- Two of these, one turned over, carry the swinging tail of a small swimmer behind its centre rod.
- Datum: the rod's axis at its rear end, X rearward, Y along the hinge.
- The rod is 2.5 mm across, with a slit 0.85 mm wide and 5 mm deep, open to both Y sides. Both pieces are glued into it. A collar 4.2 mm across, with 0.3 mm of countersink at its rear, sits round the rod from X -3.15 to -1.95 and keeps the slit shut.
- The hinge axis is at X 7.7. The tail's sleeve, 10.2 mm long, has a blind 1.0 mm bore from each end and a 2.0 mm web between them. It wants 0.15 mm of end float each way.
- Each end of the sleeve has a vee facing forward, 1.4 mm deep. Its flanks must meet this piece at 45 degrees of swing.
- The tail's block is 8.5 mm wide and sweeps 6.3 mm round the hinge.
- Load: 1 N at the hinge in any direction, in fresh water and an alternating magnetic field. The tail must go on without anything being sprung open.
- 20 a year.

Each piece is one bent wire, which is at once mount, arm, stop and pivot. Phosphor bronze is strong, doesn't rust and isn't drawn by the field. Wire of 0.8 mm fits the 0.85 mm slit and runs freely in the 1.0 mm bore.

A tang reaches the slit's floor, which sets the hinge's distance, and the two tangs lie side by side. The cross bar leads out to an arm 6.8 mm off the axis, which leaves 2.1 mm beside the block. The last 2.6 mm slant inward at 45 degrees into the sleeve's vee, so the wire itself is the stop.

The pivots end 2.3 mm apart, which gives the 2.0 mm web its float. Being separate, the halves slip in from the sides.

If one half takes the whole 1 N sideways, 1 × 9.2 / 0.050 gives 183 MPa, so the wire is bought hard-drawn. The bends have radii of 1.5 to 3 mm.

The part in CadQuery (millimetres):

```python
"""Yoke. One of two like halves, which go into the rod's slit and the tail sleeve from the sides, so nothing is sprung open.
Their tangs lie against each other and on the slit's floor, which centres the tail and holds it level.
The origin is on the rod's axis at the cross bar's centre line, 1.5 mm ahead of the rod's rear end."""

import math

import cadquery as cq

SMALL_LEAD_IN = 0.15
WIRE_D = 0.8
YOKE_L = 9.2  # between the wire's centres
YOKE_W = 13.6
YOKE_R = 1.8
YOKE_REAR_R = 3
YOKE_SLANT = 2.6  # each arm runs into the tail sleeve at 45 degrees, over this width
YOKE_TIGHT_R = 1.5  # in the rod and in the sleeve
YOKE_GAP = 2.3  # between its pivots' ends
TANG_L = 3.5


def yoke_path():
    """Tang, cross bar, arm, slant and pivot."""
    tang, side = WIRE_D / 2, YOKE_W / 2
    slant_x, slant_y = YOKE_L - YOKE_SLANT, side - YOKE_SLANT
    # from each end of the slant to where its bend starts
    rear = YOKE_REAR_R * math.tan(math.radians(22.5))
    tight = YOKE_TIGHT_R * math.tan(math.radians(22.5))
    diagonal = math.sqrt(0.5)
    return (
        cq.Workplane("XY")
        .moveTo(-TANG_L, tang)
        .lineTo(-YOKE_TIGHT_R, tang)
        .tangentArcPoint((0, tang + YOKE_TIGHT_R), relative=False)
        .lineTo(0, side - YOKE_R)
        .tangentArcPoint((YOKE_R, side), relative=False)
        .lineTo(slant_x - rear, side)
        .tangentArcPoint((slant_x + rear * diagonal, side - rear * diagonal), relative=False)
        .lineTo(YOKE_L - tight * diagonal, slant_y + tight * diagonal)
        .tangentArcPoint((YOKE_L, slant_y - tight), relative=False)
        .lineTo(YOKE_L, YOKE_GAP / 2)
        .wire()
    )


yoke = (
    cq.Workplane("YZ", origin=(-TANG_L, WIRE_D / 2, 0))
    .circle(WIRE_D / 2)
    .sweep(yoke_path())
    .faces("%PLANE")
    .edges()
    .chamfer(SMALL_LEAD_IN)
)

result = yoke
```
